Side boards shield the tank of an orchard sprayer, and short posts on the deck hold them.

Take the top face of the deck's side tube as height zero; that tube is 30 mm wide. Each post gets two M8 bolts from outside, at heights of 43 and 115 mm, through the board's tabs. Handrails of 20 mm square tube meet the post, and their top is at 140 mm. The inner side can't be reached with a spanner once the tank is in.

Somebody will lean on it: allow 500 N sideways at the top. Rain and spray run over it all season.

We'll use 1,200 a year.

A 140 mm length of 30 x 30 x 2 mm tube stands on the side tube at full width and ends level with the rails. It is sawn, drilled in a jig and welded.

Two 14.1 mm holes cross it, 43 and 115 mm above the foot. Threaded sleeves are welded into them, so the boards bolt on from outside only.

The top stays open and water can enter. A 6 mm drain therefore goes through the inner wall only, centred 7 mm above the foot, just clear of the weld. There 500 N x 133 mm is 66.5 Nm, and with the hole in one wall about 1,620 mm³ is left, which gives 41 MPa. At the lower bolt hole 48.5 Nm act on about 1,130 mm³, without counting the sleeve, which gives 43 MPa. Both are far below the yield of S355.

The model, in OpenSCAD:

```openscad
// Board post. Open at the top; water drains at its foot.
// It lies along X about its middle: the foot is at x = -70, the inner wall at -Y. DECK_Z and the other heights are from the ground;
// DECK_TOP is the top face of the deck's side tube.

$fn = 96;
eps = 0.01;

TUBE = [30, 30, 2];
HALF = TUBE[0] / 2;
SLEEVE_D = 14;
DECK_Z = 417;
DECK_TOP = DECK_Z + HALF;
RAIL_TOP = 572;
BOARD_BOLT_ZS = [475, 547];
POST_DRAIN_D = 6;
POST_DRAIN_Z = DECK_TOP + 7;  // in each board post's inner wall, just above its weld

module rectangle_rounded(w, h, r) {
    offset(r = r)
        square([w - 2 * r, h - 2 * r], center = true);
}

module tube_section(w, h, wall) {
    difference() {
        rectangle_rounded(w, h, 1.5 * wall);
        rectangle_rounded(w - 2 * wall, h - 2 * wall, 0.5 * wall);
    }
}

// Cutters along +Y from each start.
module holes(d, starts, depth) {
    for (start = starts)
        translate(start)
            rotate([-90, 0, 0])
                cylinder(d = d, h = depth);
}

// A length of tube about the origin, along X, with holes along Y.
module sawn(section, length, across = [], hole = SLEEVE_D + 0.1) {
    difference() {
        rotate([90, 0, 90])
            linear_extrude(height = length, center = true)
                tube_section(section[0], section[1], section[2]);
        holes(hole, [for (x = across) [x, -section[0], 0]], 2 * section[0]);
    }
}

middle = (DECK_TOP + RAIL_TOP) / 2;

difference() {
    sawn(TUBE, RAIL_TOP - DECK_TOP, across = [for (z = BOARD_BOLT_ZS) z - middle]);
    holes(POST_DRAIN_D, [[POST_DRAIN_Z - middle, -HALF - eps, 0]], TUBE[2] + 2 * eps);
}
```
